Job: close the round opening at the elbow end of a robot's lower arm, where the reducer's bolts and the cables lie.

Interfaces, from the elbow axis with x along the arm:
1. The opening is about 194 mm across, in a machined boss face about 243 mm across.
2. The boss has eight M6 threads on a 220 mm circle, the first at 12 degrees.
3. A grease inlet lies 91 mm behind the face at (56, −58). It is shut by an M8 cap screw on a washer 14 mm across.

Dealers grease the joint on site and should not have to take the cover off for it. When they are done, the way in must be shut against metal dust. No load acts on the cover. 400 are needed a year.

Greasing through the cover is what makes this more than a lid. I put a 16 mm hole at (56, −58), in line with the inlet. The 14 mm washer and its screw pass through it, and a stock blind grommet closes it afterwards. That grommet grips 2 mm sheet, which is also thick enough for an unloaded cover.

The rest is a disc of DC01 steel, laser-cut, tumbled and painted. It is 242 mm across, so it covers the boss face almost to its edge without standing over it. Eight 6.6 mm holes sit on the 220 mm circle, 11 mm from the rim. The service hole's edge is 89 mm from the centre at most, inside the opening, so the boss doesn't block a tool.

The model, in FreeCAD:

```python
"""Elbow cover."""

import math
import FreeCAD as App
import Part
from FreeCAD import Vector

CLEARANCE = {3: 3.4, 4: 4.5, 5: 5.5, 6: 6.6, 8: 9, 10: 11, 12: 13.5}


def polar(radius, angle):
    return radius * math.cos(math.radians(angle)), radius * math.sin(math.radians(angle))


def ring(diameter, count, first=0):
    return tuple(polar(diameter / 2, first + 360 * k / count) for k in range(count))


SHEET = 2
BOSS_R = 124
BOSS_COVER_SCREWS = ring(220, 8, 12)
BOSS_PLUG, BOSS_PLUG_D = (56, -58), 16

holes = [Part.makeCylinder(CLEARANCE[6] / 2, SHEET + 2, Vector(x, y, -1)) for x, y in BOSS_COVER_SCREWS]
holes.append(Part.makeCylinder(BOSS_PLUG_D / 2, SHEET + 2, Vector(*BOSS_PLUG, -1)))

result = Part.makeCylinder(BOSS_R - 3, SHEET).cut(holes)
Part.show(result)
```
